At the bond site of a die bonder a steel window presses a thin lead frame flat with 11 N. Design the carrier that lifts this window by 5 mm. Datum: the frame's underside, its front edge and the site's middle; x along the track, y rearwards. All sizes are in the lowered position.

At y = 185 an air cylinder pulls down with 75 N; its 8 mm rod ends at z = 3.5 with an M4 thread. A fixed block with its top at z = 0 may serve as the stop. Two 8 mm guide shafts are to be pressed in at x = ±34, y = 185. The window hangs on 4 mm shoulder screws at x = ±39, y = 42. Springs 6 mm across press it down from z = 13. Its top, at z = 8, may float up by 2. A camera and a collet work from above between x = ±33. Two lights ride along: a bar 76 x 16 mm, centred at x = 71, y = 78, with two M3 threads 48 mm apart along x in its underside, and a bracket with M3 screws at x = -40, y = 18 and 58. The window's top has holes 1 mm deep for the tips of the bracket's screws. 300 a year.

The middle must stay open, so the carrier is a fork: two arms 14 mm wide with 66 mm between them, joined behind by a cross plate. It is milled from 6061, 6 mm thick, with its underside at z = 10, where the floating window ends its 2 mm.

Each arm takes 5.5 N at 128 mm from its root. That is 5.5 x 128 / 84 = 8 MPa and a bend of about 0.2 mm, which the springs make up.

A boss of 16 mm under the cross plate reaches down to z = 0 and lands on the block. Of the cylinder's 75 N only the springs' 11 N reaches the lead frame; the rest ends there. The boss is bored 10 mm wide for the rod's end. The shaft holes are 7.98 mm for the press fit. At the front, 6.5 mm seats hold the springs round 4.1 mm holes for the shoulder screws.

A wing on the right arm carries the bar light. The left arm is tapped M3 for the bracket.

CAD program (build123d, mm):

```python
"""Clamp holder. A fork, with a wing on its right arm for a bar light. Its boss lands on the block 1 mm after the window has met the lead frame."""

import math
from typing import NamedTuple
from build123d import *

RIGHT, REAR, UP = (1, 0, 0), (0, 1, 0), (0, 0, 1)
DOWN = (0, 0, -1)
ORIGIN = (0, 0, 0)
HERE = Location()
CAP = "ISO4762"
SUNK = "ISO10642"
PITCH = {2: 0.4, 3: 0.5, 4: 0.7, 5: 0.8, 6: 1, 8: 1.25, 10: 1.5, 12: 1.75}
CLEARANCE = {2: 2.4, 3: 3.4, 4: 4.5, 5: 5.5, 6: 6.6, 8: 9, 10: 11, 12: 13.5}
CAP_HEAD = {2: 3.8, 3: 5.5, 4: 7, 5: 8.5, 6: 10, 8: 13, 10: 16, 12: 18}


def facing(point, way, x=None):
    """The place at point whose z axis runs along way."""
    return Location(Plane(point, z_dir=way, x_dir=x))


def grid(xs, ys, zs):
    xs, ys, zs = ([v] if isinstance(v, (int, float)) else v for v in (xs, ys, zs))
    return [(x, y, z) for x in xs for y in ys for z in zs]


def pair(apart, middle=0):
    return (middle - apart / 2, middle + apart / 2)


class Screws(NamedTuple):
    """One screwed joint. The heads bear at seats, sink under the face; grip is the thickness that they clamp. On moving bodies they are set in thread locker."""

    size: int
    length: float
    grip: float
    seats: tuple
    sink: float
    head: str

    def at(self, *places):
        return self._replace(seats=tuple(place * seat for place in places for seat in self.seats))


def screws(size, length, grip, way, points, sink=0, head=CAP):
    return Screws(size, length, grip, tuple(facing(point, way) * Pos(0, 0, -sink) for point in points), sink, head)


CYLINDER_L = 32
CYLINDER_STROKE = 10
CYLINDER_NOSE = 3.5
SEAT_GRIP = 0.02
SHEET = 1.5
CLAMP_LIFT = 5
CLAMP_HOLDER_Z = (10, 16)
CLAMP_ARMS = (33, 47)
CLAMP_MIDDLE, CLAMP_CYLINDER_AT = 38, facing((0, 185, -5 - CYLINDER_L), UP, REAR)
CLAMP_ROD_TOP = CYLINDER_NOSE + CYLINDER_STROKE - CLAMP_LIFT - 5
CLAMP_SHAFTS = grid(pair(68), CLAMP_CYLINDER_AT.position.Y, 0)
CLAMP_ROD_SCREW = screws(4, 16, CLAMP_HOLDER_Z[1] - CLAMP_ROD_TOP - 4, UP, [(0, CLAMP_CYLINDER_AT.position.Y, CLAMP_HOLDER_Z[1])], sink=4)
CLAMP_HANGERS = grid(pair(78), 42, 0)
CLAMP_SPRING_Z = (7, 13)
CLAMP_SPRING_SEAT = 6.5
SHOULDER_SCREW = (4, 10, 4)
SITE_LIGHT_SCREWS = screws(3, 8, SHEET, UP, grid(-sum(CLAMP_ARMS) / 2, pair(40, CLAMP_MIDDLE), CLAMP_HOLDER_Z[1] + SHEET))
BAR_LIGHT, BAR_LIGHT_HOLES, WING_T = (76, 16, 10), 48, CLAMP_HOLDER_Z[1] - CLAMP_HOLDER_Z[0]
WING_LIGHT_SCREWS = screws(3, 8, WING_T - 3, DOWN, grid(pair(BAR_LIGHT_HOLES), 0, -WING_T), sink=3)
SITE_LIGHT_TILT, SITE_LIGHT_KNEE, SITE_LIGHT_LEAF = 35, (-49, 28), 22
SITE_LIGHT_AT = Pos(SITE_LIGHT_KNEE[0], CLAMP_MIDDLE, SITE_LIGHT_KNEE[1]) * Rot(0, SITE_LIGHT_TILT, 0) * Pos(BAR_LIGHT[1] / 2 - SITE_LIGHT_LEAF, 0, SHEET) * Rot(0, 0, 90)
TRACK_LIGHTS = [SITE_LIGHT_AT, Pos(CLAMP_ARMS[0] + BAR_LIGHT[0] / 2, 78, CLAMP_HOLDER_Z[1])]  # one aims at the bond site, one grazes the bonded dies


def span(size):
    return pair(size) if isinstance(size, (int, float)) else tuple(sorted(size))


def boss(d, length, *points, way=UP, mode=Mode.ADD):
    add([Solid.make_cylinder(d / 2, length, Plane(point, z_dir=way)) for point in points or [ORIGIN]], mode=mode)


def bore(d, depth, *points, way=UP):
    boss(d, depth, *points, way=way, mode=Mode.SUBTRACT)


def outline(points):
    """A sketch through (u, v) or (u, v, corner radius)."""
    with BuildSketch() as sketch:
        with BuildLine():
            Polyline(*(point[:2] for point in points), close=True)
        make_face()
        for u, v, r in (point for point in points if len(point) == 3):
            fillet(sketch.vertices().sort_by_distance((u, v, 0))[0], r)
    return sketch.sketch


def prism(sketch, x=None, y=None, z=None, mode=Mode.ADD):
    """A sketch extruded along the axis that is given; it is drawn in the other two, in their order."""
    lo, hi = span(x or y or z)
    plane, way = (Plane.YZ.offset(lo), RIGHT) if x else (Plane.XZ.offset(-lo), REAR) if y else (Plane.XY.offset(lo), UP)
    extrude(plane * sketch, amount=hi - lo, dir=way, mode=mode)


def drill(*joints, at=HERE):
    """Clearance holes, counterbores and countersinks for these screws, in a piece that lies at at."""
    tools = []
    for s in joints:
        for seat in s.seats:
            plane, d = Plane(at.inverse() * seat), CLEARANCE[s.size]
            tools.append(Solid.make_cylinder(d / 2, s.grip, plane.offset(-s.grip)))
            if s.sink:
                tools.append(Solid.make_cylinder((CAP_HEAD[s.size] + (1 if s.size > 3 else 0.5)) / 2, s.sink, plane))
            if s.head == SUNK:
                deep = 1.12 * s.size - d / 2
                tools.append(Solid.make_cone(d / 2, 1.12 * s.size, deep, plane.offset(-deep)))
    add(tools, mode=Mode.SUBTRACT)


def tap(*joints, at=HERE, deep=None):
    """Tapped holes for these screws, two pitches past their tips unless deep is given."""
    tools = []
    for s in joints:
        depth = deep or math.ceil(s.length - s.grip + 2 * PITCH[s.size])
        tools += [Solid.make_cylinder(s.size / 2, depth, Plane(at.inverse() * seat).offset(-s.grip - depth)) for seat in s.seats]
    add(tools, mode=Mode.SUBTRACT)


(inner, outer), y, wing = CLAMP_ARMS, CLAMP_CYLINDER_AT.position.Y, pair(BAR_LIGHT[1], TRACK_LIGHTS[1].position.Y)
arm, back = [(inner, y - 15, 8), (inner, 10), (outer, 10)], [(outer, y + 12, 5)]
right = arm + [(outer, wing[0], 4), (inner + BAR_LIGHT[0], wing[0]), (inner + BAR_LIGHT[0], wing[1]), (outer, wing[1], 4)] + back
with BuildPart() as holder:
    prism(outline(right + [(-x, *rest) for x, *rest in (arm + back)[::-1]]), z=CLAMP_HOLDER_Z)
    boss(16, CLAMP_HOLDER_Z[0], (0, y, 0))
    bore(10, CLAMP_ROD_TOP, (0, y, 0))
    bore(8 - SEAT_GRIP, CLAMP_HOLDER_Z[1], *CLAMP_SHAFTS)
    bore(SHOULDER_SCREW[0] + 0.1, CLAMP_HOLDER_Z[1], *CLAMP_HANGERS)
    bore(CLAMP_SPRING_SEAT, CLAMP_SPRING_Z[1], *CLAMP_HANGERS)
    drill(CLAMP_ROD_SCREW, WING_LIGHT_SCREWS.at(TRACK_LIGHTS[1]))
    tap(SITE_LIGHT_SCREWS)

result = holder.part
```
